In a four-pole rotor that turns at 1500 rpm, the long sides of neighbouring field coils are thrown toward each other, each kilogram of them with 157² × 0.106 = 2.6 kN, and a brace in each of the four gaps, halfway along the core, must keep them apart. Seen along the axis, with the poles on the x and y axes, a coil's side ends 127 mm from its pole's middle line and reaches from 130 to 195 out from the axis, where the pole's shoe begins and overhangs to 140 from that line; the rotor's radius is 247. The coils are live and warm, cooling air has to flow along the gap, the brace goes in from the end, and 600 are needed a year.

The brace touches two live coils, so it is made of G10 glass laminate, which insulates and stays stiff when warm. It is milled from plate 25 mm thick.

Its outline follows the gap. Two flanks at right angles lie against the coils, from 138 to 195 mm out, so that each coil's push is met squarely. The coils' pushes together drive the brace outward. Its outer edges therefore lie under the shoes of both poles and bear there over 11 mm each, so it needs no screws. Varnish bonds it to the coils.

A slanting edge joins the two outer corners. These lie less than 244 mm from the axis, inside the rotor's 247.

A solid wedge would block the air between the poles. A three-cornered opening leaves walls of about 10 mm and lets the air through. The outline's corners are rounded by 2 mm, so that they don't press into the coils' insulation. These rounds run the way the brace is driven in, though, and sharp leading edges would scrape the insulation off the coils. The outline's edges on both faces are therefore rounded by 2 mm too, which leaves 21 of the plate's 25 mm flat against the coils and under the shoes.

The model, in CadQuery:

```python
"""Coil brace. It wedges two field coils apart and lies under their poles' tips; x and y count from the rotor's axis."""

import cadquery as cq

POLE_W, POLE_ROOT, POLE_NECK, SHOE_W, COIL_T = 170, 130, 195, 280, 42
BRACE_T, BRACE_WALL = 25, 10

flank, tip = POLE_W / 2 + COIL_T, SHOE_W / 2
half, low, high = [(POLE_ROOT + 8, flank), (POLE_NECK, flank), (POLE_NECK, tip + 6)], flank + BRACE_WALL, POLE_NECK - BRACE_WALL / 2

brace = (
    cq.Workplane("XY")
    .workplane(offset=-BRACE_T / 2)
    .polyline(half + [(v, u) for u, v in reversed(half)])
    .close()
    .extrude(BRACE_T)
    .edges()  # on both faces too: sharp leading edges would scrape the coils' insulation
    .fillet(2)
)

# the rotor's air passes here
window = (
    cq.Workplane("XY")
    .workplane(offset=-BRACE_T / 2)
    .polyline([(low, low), (high, low), (low, high)])
    .close()
    .extrude(BRACE_T)
    .edges("|Z")
    .fillet(6)
)

result = brace.cut(window)
```
